A portable drive unit of 1.6 kg stands on a table or is bolted to a wheelchair bracket. This is its floor. Positions are from the floor's front edge and its centre line.

- It covers a case 82 mm wide and 141 mm long, and reaches 2 mm past the end bulkheads.
- Three bulkheads, 6 mm thick, stand on it at 5, 45 and 140 mm. Each has two M3 threads, 22 mm either side of the centre line.
- The middle bulkhead also has two M4 threads, 10 mm either side, for the bracket's screws from below.
- A battery of 0.4 kg, 37.5 mm wide, stands 17.5 mm left of the centre line, with its middle at 92.5 mm. A strap 20 mm wide and 1.5 mm thick must hold it down.
- Four stick-on feet, 3 mm high, go under it.
- Dry, indoors. 20 a year.

Everything this floor needs is a hole or a slot, so it is one flat piece, laser cut from 3 mm acrylic with no tool. Acrylic cuts to a clean edge, while polycarbonate tends to char.

It measures 82 x 145 mm. Six 3.4 mm holes take the bulkheads' screws. The bracket's screws pass two 4.5 mm holes straight into the middle bulkhead, so the unit's weight doesn't hang on the sheet. On a flat bracket they need 3 mm spacers, to match the feet.

The battery's strap goes round the battery and under the floor. Two slots of 3 x 20.4 mm lie close against the battery's sides. The feet lift the floor by 3 mm, so the 1.5 mm strap stays off the table. The left slot leaves only 2.5 mm to the sheet's edge, which is enough for a strap that holds a 4 N battery but is the first place to crack in a fall.

CAD program (build123d, mm):

```python
"""Base plate. y = 0 is the front bulkhead's outer face, 2 mm behind the floor's front edge."""

from build123d import *

INNER_WIDTH = 76
CASE_LENGTH = 141
EAVES = 2  # the floor stands past the end bulkheads, for an edge round their screws
SKIN_T, BULKHEAD_T = 3, 6
BAY = 34  # between the front and the middle bulkhead
DECK_Y = BULKHEAD_T + BAY
BULKHEAD_Y = (BULKHEAD_T / 2, DECK_Y + BULKHEAD_T / 2, CASE_LENGTH - BULKHEAD_T / 2)
EDGE_SCREW_X = (-22, 22)
FIXING_X = (-10, 10)
M3_CLEAR = 3.4
M4_CLEAR = 4.5
BATTERY, BATTERY_AT = (37.5, 75, 68), (-17.5, (DECK_Y + CASE_LENGTH) / 2)
BELT_WIDTH, BELT_T = 20, 1.5
FLAT_SCREWS = [(x, y) for y in BULKHEAD_Y for x in EDGE_SCREW_X]
BELT_SLOTS = [(BATTERY_AT[0] + side * (BATTERY[0] + BELT_T) / 2, BATTERY_AT[1]) for side in (-1, 1)]


def flat_outline(holes, slots=()):
    with BuildSketch() as outline:
        with Locations((0, CASE_LENGTH / 2)):
            RectangleRounded(INNER_WIDTH + 2 * SKIN_T, CASE_LENGTH + 2 * EAVES, 1)
        for at, d in [*[(at, M3_CLEAR) for at in FLAT_SCREWS], *holes]:
            with Locations(at):
                Circle(d / 2, mode=Mode.SUBTRACT)
        for at, size in slots:
            with Locations(at):
                RectangleRounded(*size, 0.3, mode=Mode.SUBTRACT)
    return outline.sketch


outline = flat_outline([((x, BULKHEAD_Y[1]), M4_CLEAR) for x in FIXING_X], [(at, (3, BELT_WIDTH + 0.4)) for at in BELT_SLOTS])

with BuildPart() as plate:
    extrude(outline, SKIN_T, dir=(0, 0, 1))

result = plate.part
```
